- Chills a vacuum cold trap to about −40 °C by evaporating R404A.
- The trap is an upright stainless can, 76 mm across, with its wall from z 14 to z 180. Datum: its axis, at the underside of its floor.
- Liquid arrives at x −41, z 30 in a tube 4.3 mm outside. Gas leaves at x 41, z 166 in a tube 7.5 × 0.7 mm. Both are brazed on from the rear, at y 84, with an 8 mm overlap.
- Insulation with an 89 mm bore slides over the can afterwards.
- Up to 20 bar inside when the unit stands warm.
- The only path for heat is contact with the can.
- 60 a year.

Copper carries heat well, bends soft and can be soldered to the steel can, so the coil is wound from soft copper tube. The two lines pick its size. At 6 × 0.8 mm the bore is 4.4 mm, which takes the 4.3 mm liquid tube inside, and the 6.1 mm bore of the gas tube slips over the outside. No adapters are needed.

The coil lies on the can with 0.05 mm free for the solder. Its outside is then 88.1 mm across, just within the insulation. It climbs 136 mm in 8.5 turns at a pitch of 16 mm, which spreads the cold over most of the can. The half turn brings the ends out on opposite sides, where the lines are. About 2.2 m of tube lies against the steel.

Both tails run straight back to y 84, so the torch works away from the soldered turns. At 20 bar the wall sees 2 × 4.4 / (2 × 0.8) ≈ 5.5 MPa, very little for soft copper.

The part in build123d (millimetres):

```python
"""Trap coil."""

from build123d import *

Y = Vector(0, 1, 0)
TRAP_D = 76
COIL_D, COIL_WALL, COIL_PITCH, COIL_TURNS, COIL_LOW, COIL_TAIL = 6, 0.8, 16, 8.5, 30, 84
COIL_R = TRAP_D / 2 + COIL_D / 2 + 0.05
CUT = Mode.SUBTRACT


def pipe(path, d, bore=0, mode=Mode.ADD):
    with BuildSketch() as section:
        Circle(d / 2)
        if bore:
            Circle(bore / 2, mode=CUT)
    sweep(Plane(path @ 0, z_dir=path % 0) * section.sketch, path, mode=mode)


COIL_ENDS = [Vector(s * COIL_R, 0, COIL_LOW + k * COIL_PITCH * COIL_TURNS) for s, k in ((-1, 0), (1, 1))]

helix = Rot(0, 0, 180) * Edge.make_helix(COIL_PITCH, COIL_PITCH * COIL_TURNS, COIL_R, center=(0, 0, COIL_LOW))
with BuildPart() as coil:
    with BuildSketch(Plane(helix @ 0, z_dir=-Y)):
        Circle(COIL_D / 2)
        Circle(COIL_D / 2 - COIL_WALL, mode=CUT)
    sweep(path=helix, is_frenet=True)
    for end in COIL_ENDS:
        pipe(Edge.make_line(end, end + Y * COIL_TAIL), COIL_D, COIL_D - 2 * COIL_WALL)

result = coil.part
```
